- Top closure of a pipette's handle. It guides the plunger's stem and the ejector button, and shows the calibration screw.
- Datum: the plunger axis, at the top of two screw bosses on the housing, 6 mm either side and 9.5 mm behind. They take 2.2 mm tapping screws from above.
- The housing's rim is saddle-shaped, highest beside the axis at 2.3 mm.
- The 8 mm stem slides and twists on the axis. Its flare comes down to 13.8 mm.
- The calibration screw's 3 mm end stands 9 mm behind the axis and finishes at 10.7 mm. It rises from a 4 mm shoulder at 6.3 mm, which this piece must keep down. One turn is 1.2 µL, to be read to 0.1 µL.
- The ejector button slides 6.5 mm in front, its back face 5.6 mm forward of the axis: stalk 15.2 mm wide, with guide ribs 17.6 mm wide along its back; thumb pad 18 mm, its underside at 6 mm when at rest.
- The front cover has two lugs, 9.8 mm either side, from −4.3 to −1.3 mm, their front faces 2.1 mm forward. They must not come forward.
- Plunger thrust bypasses it. 15 to 40 °C, 70% ethanol; 5,000 a year.

Plunger, ejector button and calibration screw all pass through this piece, so it is mostly openings in a 1.5 mm dome. Moulded PP forms them all in one shot and stands ethanol.

- A chimney with an 8.3 mm bore, 4.7 mm long, guides the 8 mm stem. It ends 0.1 mm below the lowest point of the stem's flare, so the plunger's own stop acts first.
- The calibration screw turns in a 3.2 mm hole through a raised pad. Twelve ticks round it make each one 0.1 µL.
- The front notch is 15.5 mm wide for the stalk and 17.9 mm along its back for the guide ribs, and opens to 18.25 mm higher up for the thumb pad.
- Two pegs with pointed ends drop in front of the cover's lugs. The two cap screws thus hold the cover's top as well.
- The screw heads sit in deep wells, on 1.5 mm of material.

The model, in build123d:

```python
"""Cap. Z is the plunger's axis and the front faces -Y; the brief's datum, the top of the housing's screw bosses, is at z = 199."""

import math
from functools import cache
from build123d import *

DRAFT = 0.6
UP = (Align.CENTER, Align.CENTER, Align.MIN)
EJECT = 6.5
CLEAR_D = 2.4
SINK_D = 4.6
APRON_Z = 182.7
HOOD_Z = 205
THUMB_W = 18
STALK_W = 15.2
THUMB_BACK = -5.6
CAP = [(181, 12.2, 14.3, 24.6, 3), (191, 12, 12.6, 22.6, 3), (200, 11.8, 11, 18.8, 3), (206, 11.5, 10, 14.2, 2.8), (209.5, 10.2, 8.8, 10, 2.5)]
WALL = 1.5
RIM_FRONT, RIM_PEAK = [(-16, 182.8), (-11.5, 183.8), (-8, 187), (-5, 192.5), (-2.5, 198.5)], (0, 201.3)  # y, z
HOOK = [(11, 197), (21, 191.8), (32.5, 188.8)]
CAP_SCREWS = [(6, 9.5), (-6, 9.5)]
CAP_SEAT = 200.5
LUG_X = 9.8
LUG_Y = -2.1
LUG_Z = 194.7
CHIMNEY_Z = 212.7
STEM_BORE = 8.3
MODULE = 0.5
NUT_TEETH = 24
SCREW_TEETH = 12
TICKS = 12
CAL_SCREW_Y = MODULE * (NUT_TEETH + SCREW_TEETH) / 2
CAL_JOURNAL_D = 3
CAL_JOURNAL_Z = (205.5, 209.7)


def revolved(*outline):
    """A body of revolution about Z from (radius, z) corners."""
    with BuildPart() as body:
        with BuildSketch(Plane.XZ):
            Polygon(*outline, align=None)
        revolve(axis=Axis.Z)
    return body.part


def polar(radius, angle):
    return radius * math.cos(math.radians(angle)), radius * math.sin(math.radians(angle))


def oval(z, half, front, back, fullness):
    """A section of the dome: full toward the front, an ellipse toward the back."""
    points = []
    for angle in range(0, 360, 15):
        x, y = polar(1, angle)
        depth, n = (back, 2) if y > 0 else (front, fullness)
        r = (abs(x / half) ** n + abs(y / depth) ** n) ** (-1 / n)
        points.append(Vector(r * x, r * y, z))
    return Wire([Edge.make_spline(points, periodic=True, parameters=list(range(25)))])


@cache
def dome(inset=0):
    rows = [(z, half - inset, front - inset, back - inset, n) for z, half, front, back, n in CAP]
    return Solid.make_loft([oval(z - inset * (1 if k == len(rows) - 1 else 0.7), *row) for k, (z, *row) in enumerate(rows)])


@cache
def above_rim():
    """All that lies above the saddle-shaped top edge of the white housing."""
    with BuildPart() as body:
        with BuildSketch(Plane.YZ):
            with BuildLine():
                Spline(*RIM_FRONT, RIM_PEAK)
                Spline(RIM_PEAK, *HOOK, (36, HOOK[-1][1] - 0.4))
                Polyline((36, HOOK[-1][1] - 0.4), (36, 220), (RIM_FRONT[0][0], 220), RIM_FRONT[0])
            make_face()
        extrude(amount=20, both=True)
    return body.part


def button_way():
    """The notch in the cap for the ejector button's stalk, ribs and thumb pad."""
    back = THUMB_BACK + 0.15
    with BuildPart() as room:
        for width, front, low in ((STALK_W + 0.3, -20, APRON_Z), (THUMB_W - 0.1, THUMB_BACK - 1.3, APRON_Z), (THUMB_W + 0.25, -20, HOOD_Z - EJECT - 2)):
            for z in (low, CHIMNEY_Z):
                grow = (z - low) * math.tan(math.radians(DRAFT))
                with BuildSketch(Plane.XY.offset(z)):
                    with Locations((0, (back + front - grow) / 2)):
                        Rectangle(width + 2 * grow, back - front + grow)
            loft()
    return room.part


top, bore, (seat, pad) = CAP[-1][0], STEM_BORE / 2, CAL_JOURNAL_Z
with BuildPart() as part:
    add(dome())
    with BuildPart(mode=Mode.SUBTRACT):
        add(dome(WALL))
        with BuildSketch(Plane.XY.offset(CAP_SEAT - 1.5)):  # screw bosses, run into the wall
            for x, y in CAP_SCREWS:
                with Locations(Pos(x, y) * Rot(0, 0, math.copysign(30, -x)) * Pos(0, 4)):
                    SlotCenterToCenter(8, SINK_D + 2.4, rotation=90)
        extrude(amount=12, taper=-DRAFT, mode=Mode.SUBTRACT)
        with BuildSketch(Plane((0, CAL_SCREW_Y + 2, seat))):  # and the calibration screw's bearing between them
            Rectangle(10, 9)
        extrude(amount=6, taper=-DRAFT, mode=Mode.SUBTRACT)
    add(above_rim(), mode=Mode.INTERSECT)
    with BuildPart():  # pointed pegs that drop in front of the cover's lugs
        with BuildSketch(Plane.XY.offset(LUG_Z + 0.7)) as pegs:
            with Locations(*[(s * LUG_X, LUG_Y - 1.08) for s in (1, -1)]):
                Rectangle(1.8, 2)
        extrude(amount=top - LUG_Z, taper=-DRAFT)
        extrude(pegs.sketch, amount=-0.7, taper=30)
        add(dome(WALL / 2), mode=Mode.INTERSECT)
    with Locations((0, CAL_SCREW_Y, pad)):  # the calibration scale, 0.1 microlitre a tick
        add(revolved((0, -3), (3.05, -3), (3, 0), (0, 0)))
        Hole(CAL_JOURNAL_D / 2 + 0.1, pad - seat)
        with PolarLocations(2.3, TICKS):
            Box(0.7, 0.3, 0.3, mode=Mode.SUBTRACT)
    add(revolved((0, top - 1), (bore + 1.3, top - 1), (bore + 1.15, CHIMNEY_Z), (0, CHIMNEY_Z)))
    add(revolved((0, top - 2), (bore + 0.06, top - 2), (bore, CHIMNEY_Z), (0, CHIMNEY_Z)), mode=Mode.SUBTRACT)
    with Locations(*[(x, y, CAP_SEAT) for x, y in CAP_SCREWS]):
        Cone(SINK_D / 2, SINK_D / 2 + 0.16, 15, align=UP, mode=Mode.SUBTRACT)
        Hole(CLEAR_D / 2, 2)
    add(button_way(), mode=Mode.SUBTRACT)

result = part.part
```
